A spring balancer that carries a wire conduit hangs beside a mast. I need the arm it hangs from.

The arm starts at one face of a square stub, 60 x 60 x 3 with 6 mm corner radii and 90 mm high. Datum: the stub's axis and foot. The balancer hooks into two M6 eye bolts that hang 175 and 250 mm from the axis, with their collars against a level face 30 mm above the stub's foot. The bolts' shanks are 13 mm long.

Balancer and conduit weigh 42 N, and the robot can tug with another 100 N. Assume that the outer eye takes it all. Dust and spatter settle on everything. The bolts must not shake loose. 200 pieces a year.

The arm is a short cantilever. With 142 N on the outer eye, 220 mm from the stub's face, its root sees 31 N m. A 40 x 50 x 3 hollow section set upright has a section modulus of about 6,500 mm³, so that is 4.8 MPa.

The width of 40 mm fits the stub's 48 mm flat and leaves a little for the weld. The height runs from 30 to 80 mm above the stub's foot, within its 90.

Both eye bolts go into M6 threads in the lower wall. Three millimetres hold only three turns, so each bolt also gets a nut inside; its shank reaches 10 mm past the wall. That is the second reason for a tube: the nuts go in through the open end, which a plug then closes.

The arm is 290 mm long, which leaves 70 mm beyond the outer eye. It is sawn square from S355 section, drilled and tapped, welded on and painted.

CAD program (OpenSCAD, mm):

```openscad
/* Jib. */

$fn = 96;
eps = 0.01;

STUB = [60, 60, 3];
JIB = [40, 50, 3];  // width, height, wall
JIB_LENGTH = 290;
JIB_Z = 55;
JIB_EYES = [175, 250];  // y of the M6 threads
JIB_EYE_D = 6;

module rectangle(width, height, r) {
    offset(r = r)
        square([width - 2 * r, height - 2 * r], center = true);
}

// Extrudes an (x, z) profile along y.
module prism(start, end) {
    translate([0, end, 0])
        rotate([90, 0, 0])
            linear_extrude(height = end - start)
                children();
}

module jib_cuts() {
    for (y = JIB_EYES)
        translate([0, y, JIB_Z - JIB[1] / 2 - eps])
            cylinder(d = JIB_EYE_D, h = JIB[2] + 2 * eps);
}

module jib() {
    start = STUB[1] / 2;
    end = start + JIB_LENGTH;

    difference() {
        prism(start, end)
            translate([0, JIB_Z])
                rectangle(JIB[0], JIB[1], 2 * JIB[2]);
        prism(start - eps, end + eps)
            translate([0, JIB_Z])
                rectangle(JIB[0] - 2 * JIB[2], JIB[1] - 2 * JIB[2], JIB[2]);
        jib_cuts();
    }
}

jib();
```
